This body houses a hand valve that sends gas or room air to a vacuum chamber, or shuts both off. 300 a year. Datum: the ball's centre.

- 6 mm tubes arrive from the left (gas), right (vent) and rear (chamber). Each ends 11 mm from the datum in a twin-ferrule joint with a 7/16-20 nut.
- The 7 mm ball lies in two PTFE seats, together 9 mm in diameter and 9 long, loaded from the front.
- An M10 x 1 bolt presses on them. Its thread lies 8 to 13.5 forward and needs 2 mm more travel.
- Sleeves of 3.02 mm are pressed into the side ways and key the seats.
- The lever's dog, 8 wide, turns 14.3 to 17.3 forward. It must stop 90 degrees either way from pointing down, against 0.3 N m.
- An M14 x 0.75 panel nut, 3.5 thick, sits on the front.
- A knob 56 to the left is pushed down with 25 N.
- Oxygen at 0.7 bar gauge; vacuum.

Three tubes and the lever meet at one ball, so the body is a small cross: a 17 x 16 mm block with four turned ends, made from 316 flat bar. Stainless steel stands oxygen without a coating.

Each tube end reaches 19 mm from the ball. That gives an 8 mm socket, whose floor meets the tube at 11. The push on the knob bends the left end. At the socket's floor, where the tube stops sharing the load, that is 25 x 45 / 71 = 16 MPa.

The cavity is bored 9 mm from the front and ends 4.5 behind the ball, where the rear seat rests. The M10 thread runs down to 6, which leaves the bolt its 2 mm for taking up wear. The side ways are 3.0 mm, a press fit for the sleeves; the rear way is 2.4.

The lever's stop is cut into the neck. From 14 mm forward, only the part more than 4 above the axis remains. The dog's half width is also 4, so its flank meets that step after exactly a quarter turn each way. No stop pin is needed.

The model, in OpenSCAD:

```openscad
// Three-way valve body. From the ball's centre x runs to the right, y up and z forward, so DOWN here is to the rear.

$fn = 96;

eps = 0.01;

DOWN = [180, 0, 0];  // rotations that turn +z that way
LEFT = [0, -90, 0];
RIGHT = [0, 90, 0];
RELIEF = 2;
RELIEF_UNDER = 1.4;
EDGE = 0.4;
TUBE_SOCKET = 8;
TUBE_SOCKET_D = 6.1;
TUBE_THREAD = 11.11;
TUBE_PITCH = 1.27;
TUBE_CHAMFER = 0.8;
CONE_D = 8.2;  // the ferrule's seat
CONE_L = 2.9;
BALL_REACH = 19;  // from the ball's centre to each mouth
BALL_BLOCK_W = 17;
BALL_BLOCK_H = 16;
BALL_BLOCK_BACK = 8;
BALL_BLOCK_FRONT = 10.5;
BALL_BLOCK_EDGE = 0.8;
BALL_PORTS = [[LEFT, BALL_BLOCK_W / 2], [RIGHT, BALL_BLOCK_W / 2], [DOWN, BALL_BLOCK_BACK]];  // gas, vent and chamber, and where each leaves the block
MOUNT_THREAD = 14;
MOUNT_PITCH = 0.75;
MOUNT_RELIEF = 1.1;
NECK_STEP = 14;
NECK_TOP = 17;
BALL_BORE = 2.4;
SEAT_D = 9;
SEAT_H = 4.5;
SEAT_PORT = 3;
BOLT_THREAD = 10;
BOLT_THREAD_Z = 8;
BOLT_TAP_Z = BOLT_THREAD_Z - 2;
DOG_W = 8;

// A threaded boss from the block's middle, with the groove in which its thread ends.
module threaded_boss(d, pitch, root, relief, reach, edge) {
    r = d / 2;
    core = (d - RELIEF_UNDER * pitch) / 2;
    rotate_extrude()
        polygon([
            [0, 0], [core, 0], [core, root + relief], [r, root + relief],
            [r, reach - edge], [r - edge, reach], [0, reach]
        ]);
}

// A flat-bottomed hole, down from the neck's top.
module bore(d, depth) {
    translate([0, 0, NECK_TOP - depth])
        cylinder(d = d, h = depth + eps);
}

// The threaded boss of a 6 mm ferrule joint, from the valve's block to its mouth.
module tube_end(root, reach) {
    threaded_boss(TUBE_THREAD, TUBE_PITCH, root, RELIEF, reach, TUBE_CHAMFER);
}

// The room for the tube and its front ferrule.
module tube_socket(reach) {
    r = TUBE_SOCKET_D / 2;
    rotate_extrude()
        polygon([
            [0, reach - TUBE_SOCKET], [r, reach - TUBE_SOCKET], [r, reach - CONE_L],
            [CONE_D / 2, reach], [CONE_D / 2, reach + eps], [0, reach + eps]
        ]);
}

module block() {
    translate([0, 0, -BALL_BLOCK_BACK])
        linear_extrude(BALL_BLOCK_BACK + BALL_BLOCK_FRONT)
            hull() {
                square([BALL_BLOCK_W - 2 * BALL_BLOCK_EDGE, BALL_BLOCK_H], center = true);
                square([BALL_BLOCK_W, BALL_BLOCK_H - 2 * BALL_BLOCK_EDGE], center = true);
            }
}

difference() {
    union() {
        block();
        threaded_boss(MOUNT_THREAD, MOUNT_PITCH, BALL_BLOCK_FRONT, MOUNT_RELIEF, NECK_TOP, EDGE);
        for (port = BALL_PORTS)
            rotate(port[0]) tube_end(port[1], BALL_REACH);
    }
    for (port = BALL_PORTS)
        rotate(port[0]) {
            tube_socket(BALL_REACH);
            cylinder(d = BALL_BORE, h = BALL_REACH);
        }
    rotate([0, 90, 0])
        cylinder(d = SEAT_PORT, h = 2 * BALL_REACH, center = true);
    bore(SEAT_D, NECK_TOP + SEAT_H);
    bore(BOLT_THREAD, NECK_TOP - BOLT_TAP_Z);
    // the step stops the lever's dog after a quarter turn each way
    translate([-MOUNT_THREAD / 2 - eps, DOG_W / 2 - MOUNT_THREAD, NECK_STEP])
        cube([MOUNT_THREAD + 2 * eps, MOUNT_THREAD, NECK_TOP - NECK_STEP + eps]);
}
```
